- When an orchard sprayer is taken off its tractor, it parks on four legs. This part is the end of a leg that stands on the ground.
- Leg: a 35 mm square steel tube with a 3 mm wall, open at the bottom. The tube's lower end is the datum.
- In use the leg is pushed up into its socket, which then ends 5 mm above the datum. The part stays below.
- Load: the sprayer weighs about 240 kg, and on uneven ground two legs may carry all of it.
- Ground: grass, gravel or a yard.
- Rain and spray run down inside the leg, and have to get out.
- 40 a year.

On uneven ground one foot carries about 1.2 kN. The bare tube's end has only 384 mm2 and would cut into grass with 3 MPa. A plate of 80 x 80 mm brings that down to 0.19 MPa.

Five millimetres of S235 are enough: the plate overhangs the tube by 22.5 mm, and at that pressure it bends with about 11 MPa. It is laser cut and welded under the leg. The corners have a 10 mm radius, so that they don't catch boots or turf.

The weld closes the tube, so the plate has a 10 mm hole in its middle. Zinc flows through it when leg and foot are galvanised, and rainwater drains through it afterwards.

The model, in CadQuery:

```python
"""Stand foot."""

import cadquery as cq

VENT_D = 10
FOOT_T = 5

result = (
    cq.Workplane("XY")
    .workplane(offset=-FOOT_T)
    .rect(80, 80)
    .extrude(FOOT_T)
    .edges("|Z")
    .fillet(10)
    .faces(">Z")
    .workplane(origin=(0, 0, 0))
    .hole(VENT_D)
)
```
